Side window of a benchtop robot's guard. It keeps hands away from the moving tools and lets staff watch them.

Datum: the middle of the frame's opening.

- Opening: 545 mm long and 557 high, in 30 mm profile. Its slots are 9.5 mm deep, with a glazing strip for panes of 4 to 5 mm.
- Mains and signal cables leave the robot between 145 and 175 mm behind the middle, from 15 to 155 mm above the lower rail, and then bend up to 45 mm to the rear.
- There the robot's side stands 58 mm inside the pane. The arm and its tools pass over it, from 200 mm above the lower rail, and move down in front of it.
- Indoors, 15 to 35 °C; wiped with mild detergent.
- One pattern for left and right; 240 a year.

Clear acrylic suits mild detergent, and a laser cuts it with a clean edge that needs no polishing. I use 4.76 mm sheet, inside the strip's range.

The pane reaches 7 mm into the slot on every side, so it measures 559 x 571 mm. That leaves 2.5 mm to the slot's floor. Acrylic grows about 0.07 mm per metre and degree, or 0.8 mm over the height for 20 degrees, so it can't jam in the frame.

For the cables I cut a notch rather than a hole. It is open at the lower edge, 86 mm wide, and ends 169 mm above the rail. A hole would leave only a thin strip of acrylic under the lowest cable. The notch's inner corners have a radius of 8 mm, because acrylic cracks from sharp ones. Behind it a strip 53 mm wide remains, which the rear post holds along its edge. The sheet is flat and both faces are alike, so one cut sheet serves either side.

The bare notch wouldn't keep hands out. A hand passes it, and the tools move less than 100 mm from it, where ISO 13857 asks for 850 mm with an opening this wide. So the pane has a shield of the same sheet, cemented to its inner face 5 mm outside the notch's front and upper edges. The shield stands 52 mm deep, which leaves a slot of just under 6 mm to the robot's side. For that the standard asks for 10 mm, and the tools stay at least 14 mm from the slot's mouth. The front part runs down past the lower rail to 2 mm above the bench. The upper part runs on to the rear post, or a hand would go round its end. Both keep 1 mm from the frame, more than the pane grows. Solvent cement crazes a fresh laser-cut edge, so the sheets are annealed at 80 °C before they are cemented.

The way round the robot's back is still open, and until it is shut the guard doesn't keep hands out. The frame has no window at the rear, and a hand in the notch can also go behind the robot and up. I ask the frame's designer for a guard there: a window between the rear posts, 755 mm wide and about 410 high, from the level of the shields' upper parts to the top of the frame, and a ledge about 50 mm deep that closes from its lower edge to the robot's back and to both shields. A window without the ledge would leave the way from the notch. The model below is the left pane with its shield, without that guard.

With its shield on, a pane fits one side only. The cut sheets stay one pattern: the shield goes on one face for the left and on the other for the right.

The model, in build123d:

```python
"""Left pane with its shield; the right one has the shield on its other face."""

import math
from build123d import *

GUARD, PROFILE, CAP_T = (815, 635, 621), 30, 2
POST_H = GUARD[2] - 2 * CAP_T
GUARD_MID = GUARD[2] / 2
SIDE_RAIL_L = GUARD[1] - 3 * PROFILE
SIDE_MID, RAIL_RISE = 2 * PROFILE + SIDE_RAIL_L / 2, (POST_H - PROFILE) / 2
PANE_T, PANE_IN, NOTCH_Y, NOTCH_TOP = 4.76, 7, (473, 559), 201
SHIELD_OUT, SHIELD_DEEP, SHIELD_GAP = 5, 52, 1  # outside the notch's edges, off the pane's inner face, and clear of the frame


def side(x):
    """Sketch in y and z; extrudes to the right."""
    return Plane.YZ.offset(x)


def contour(corners):
    """The face inside the corners (u, v), each with a radius if it has a third number."""
    edges, ends = [], []
    for k, (u, v, *radius) in enumerate(corners):
        here = Vector(u, v)
        if not any(radius):
            ends.append((here, here))
            continue
        back, on = [(Vector(*corners[n % len(corners)][:2]) - here).normalized() for n in (k - 1, k + 1)]
        half = math.acos(back.dot(on)) / 2
        reach = radius[0] / math.tan(half)
        ends.append((here + back * reach, here + on * reach))
        edges.append(Edge.make_three_point_arc(ends[-1][0], here + (back + on).normalized() * radius[0] * (1 / math.sin(half) - 1), ends[-1][1]))
    edges += [Edge.make_line(a[1], b[0]) for a, b in zip(ends, ends[1:] + ends[:1]) if (a[1] - b[0]).length > 1e-6]
    face = Face(Wire(edges))
    return face if face.normal_at().Z > 0 else -face


def outline(corners, mode=Mode.ADD):
    add(contour(corners), mode=mode)


PANE_HALF = (SIDE_RAIL_L / 2 + PANE_IN, RAIL_RISE - PROFILE / 2 + PANE_IN)

(wide, high), (near, far), top = PANE_HALF, [y - SIDE_MID for y in NOTCH_Y], NOTCH_TOP - GUARD_MID
with BuildPart() as pane:
    with BuildSketch(side(0)):
        outline([(-wide, -high), (near, -high), (near, top, 8), (far, top, 8), (far, -high), (wide, -high), (wide, high), (-wide, high)])
    extrude(amount=PANE_T / 2, both=True)
    front, over, rear = near - SHIELD_OUT, top + SHIELD_OUT, SIDE_RAIL_L / 2 - SHIELD_GAP
    low, foot, inside = PROFILE / 2 - RAIL_RISE + SHIELD_GAP, CAP_T - GUARD_MID, PROFILE / 2 + SHIELD_GAP
    with BuildSketch(side(PANE_T / 2)):  # the shield, along the notch's front and top
        outline([(front - PANE_T, low), (front, low), (front, over), (rear, over), (rear, over + PANE_T), (front - PANE_T, over + PANE_T)])
    extrude(amount=SHIELD_DEEP)
    with BuildSketch(side(inside)):  # its front part runs down past the lower rail
        outline([(front - PANE_T, foot), (front, foot), (front, low), (front - PANE_T, low)])
    extrude(amount=PANE_T / 2 + SHIELD_DEEP - inside)

result = pane.part
```
